Background: a sheet cover wraps the front corner of a machine's upright, and its front edge needs something to be screwed to. Two are used per machine, 600 a year.

Measure x outward from the upright's side face, y back from its front edge, and z from the cover's screw.

- Upright: an M4 thread, 9 mm deep, in the side face at y = 7, z = 12.
- Cover: its 1 mm front edge lies against y = 0. An M4 × 8 pan screw enters from the front at x = 7, z = 0.
- The cover's side wall passes at x = 15 and must not be touched.
- The load is the cover's weight and the screw's clamping force.
- The cover comes off for service, so the thread must last.

The cover's screw points backward and the upright's thread points sideways, so a small block has to turn the corner. It is milled from 6061 bar, 13 × 14 × 24 mm.

At 13 mm thick it stays 2 mm clear of the cover's side wall. The fixing screw's head would use up that gap, so it sits in a 4.5 mm deep counterbore, 0.5 mm below the surface. An M4 × 16 screw then reaches 7.5 mm into the upright.

The front thread goes right through the 14 mm depth, which is simpler to tap than a blind hole. The cover's screw engages it over 7 mm. The 12 mm between the two screws leaves 6 mm of metal between the thread and the counterbore. The block's front face is flush with the upright's edge, so the cover lies flat on both.

The part in FreeCAD (millimetres):

```python
"""Cover lug. It lies against the left upright with x = 0, and outward is -x here; the cover's screw goes in at z = 0."""

import FreeCAD as App
import Part
from FreeCAD import Vector

CLEAR = {3: 3.4, 4: 4.5, 5: 5.5, 6: 6.6, 8: 9, 10: 11}
COUNTERBORE = {3: 6.5, 4: 8, 5: 10, 6: 11}
RIGHT = 140
SHEET = 1
UPRIGHT_X = RIGHT - SHEET
RETURN_SCREWS = [(-146, z) for z in (363, 535)]
LUG_SIZE, LUG_PITCH, LUG_SINK = (13, 14, 24), 12, 4.5  # a block on the upright takes each of these two
WEST = Vector(-1, 0, 0)
SOUTH = Vector(0, -1, 0)


def hole(shape, place, way, d, depth):
    """Cut a hole into the face that looks that way."""
    return shape.cut(Part.makeCylinder(d / 2, depth, place, way * -1))


def counterbored(shape, place, way, m, sink, depth):
    shape = hole(shape, place, way, CLEAR[m], depth)
    return hole(shape, place, way, COUNTERBORE[m], sink)


thick, deep, high = LUG_SIZE
part = Part.makeBox(thick, deep, high, Vector(-thick, 0, (LUG_PITCH - high) / 2))
part = part.makeFillet(1, [e for e in part.Edges if e.BoundBox.XLength > thick / 2])
part = hole(part, Vector(RETURN_SCREWS[0][0] + UPRIGHT_X, 0, 0), SOUTH, 4, deep)  # M4 through
part = counterbored(part, Vector(-thick, deep / 2, LUG_PITCH), WEST, 4, LUG_SINK, thick)

result = part
Part.show(result)
```
